Under the head of an M10 bolt, in a prosthetic socket's tilting joint, something must keep the head square while its seat tilts.

- Datum: the joint's centre of tilt, z up along the bolt.
- The cap head is 16 mm across and bears at z = −2.5.
- The steel seat below is hollow, with a radius of 11 mm about the datum. It spans 14.5 to 20 mm diameter.
- The seat tilts up to 10° any way about the datum while the bolt stays still.
- Preload is 22 kN, released only for fitting.
- A hexagon key comes from above; keep within 24 mm diameter.
- Sweat and damp may reach it.
- 200 a year.

A ring with a flat top for the head and a spherical underside lets the seat tilt with no bending in the bolt. It is turned from C45 bar and zinc-plated. The head's bearing face can be as small as 14.6 mm across, and the hole's broken edge opens to 11.5 mm. That leaves about 64 mm², so the pressure is up to 22,000 / 64 = 344 MPa, which the steel takes without hardening: under a bolt's head, C45 bears some 600 MPa.

The sphere has the seat's 11 mm radius about the same centre, so tilting changes neither the bolt's stretch nor the stack's height. The outside is 21 mm, a little wider than the seat's mouth.

The hole is 10.5 mm, close to the bolt, with a broken edge at the top. The sphere therefore starts well inside the seat's lower edge and still covers that edge at 10° of tilt. From the flat top to the lower end the ring is 7.2 mm high.

CAD program (CadQuery, mm):

```python
"""Ball ring. Lies under the bolt's head, its sphere centred on the joint's centre of tilt; z = 0 is its flat top, 2.5 under that centre."""

import cadquery as cq

BOLT_HOLE = 10.5
BALL_R = 11
EDGE = 0.5  # lead-ins and broken edges
HEAD_DEPTH, RING_D = 2.5, 21  # the bolt's head bears so far under the centre of tilt

ball = cq.Workplane("XY").sphere(BALL_R).translate((0, 0, HEAD_DEPTH))

ring = (
    cq.Workplane("XY")
    .circle(RING_D / 2)
    .circle(BOLT_HOLE / 2)
    .extrude(-BALL_R)
    .intersect(ball)
    .faces(">Z")
    .edges(cq.selectors.RadiusNthSelector(0))
    .chamfer(EDGE)
)

result = ring
```
